The sole of a leg brace has a stiff plate under heel and midfoot. The plate ends behind the ball of the foot, and this piece carries the sole on from there to the toes.

Measured from the heel's centre, forward and up from the floor:
- The plate ends in a flat front face at 140 mm, 92 mm wide, with its lower edge rounded by 4 mm. It stands from 2 to 17 mm high, and its top edge is rounded by 3 mm. Its sides widen forward by 2.5° each.
- The foot is 255 mm long, with its toes ending near 220 mm.
- A 2 mm tread runs beneath and a thin insole above, both in one piece from heel to toe.
- At push-off up to 800 N rests here while the toes bend.
- Wet pavements.
- 40 a year, for left and right feet.

The sole must bend here at every step and still carry 800 N. Firm EVA soling foam does both. The block has about 7,600 mm² of area, but with the heel up the ball and toes press on perhaps half of it, so the pressure is about 800 / 3,800 = 0.21 MPa. The same foam bears as much in the soles of ordinary shoes.

It fills the height from 2 to 17 mm, so tread and insole run on level from the plate and can be bonded to both. The rear face is flat and butts against the plate at 140 mm. From there the sides go on along the plate's lines into a round toe of R48, which ends at 230 mm, 10 mm past the toes.

The outline is symmetrical, so one block serves both feet. A cutter follows it in 15 mm foam and rounds the top edge by 3 mm to meet the plate's edge. That rounding is why it is routed rather than just cut from sheet.

CAD program (CadQuery, mm):

```python
"""Toe block."""

import math
import cadquery as cq

FRONT = -1
SOLE_L = 270
HEEL_R = 40
BALL_R = 48
TOE_BREAK = -140
TREAD_T = 2
PLATE_TOP = 17
PLATE_EDGE_R = 3


def polar(r, angle, about=(0, 0)):
    return (about[0] + r * math.cos(math.radians(angle)), about[1] + r * math.sin(math.radians(angle)))


def sole_outline(z):
    """About the heel's centre."""
    ball = (0, HEEL_R + BALL_R - SOLE_L)
    lean = math.degrees(math.asin((HEEL_R - BALL_R) / ball[1]))
    return (
        cq.Workplane("XY", origin=(0, 0, z))
        .moveTo(*polar(HEEL_R, lean))
        .threePointArc((0, HEEL_R), polar(HEEL_R, 180 - lean))
        .lineTo(*polar(BALL_R, 180 - lean, ball))
        .threePointArc((0, HEEL_R - SOLE_L), polar(BALL_R, lean, ball))
        .close()
    )


toe_side = cq.Workplane("XY", origin=(0, TOE_BREAK + FRONT * SOLE_L / 2, 0)).box(
    SOLE_L, SOLE_L, PLATE_TOP, centered=(True, True, False)
)

block = (
    sole_outline(TREAD_T)
    .extrude(PLATE_TOP - TREAD_T)
    .faces(">Z")
    .edges()
    .fillet(PLATE_EDGE_R)
    .intersect(toe_side)
)

result = block
```
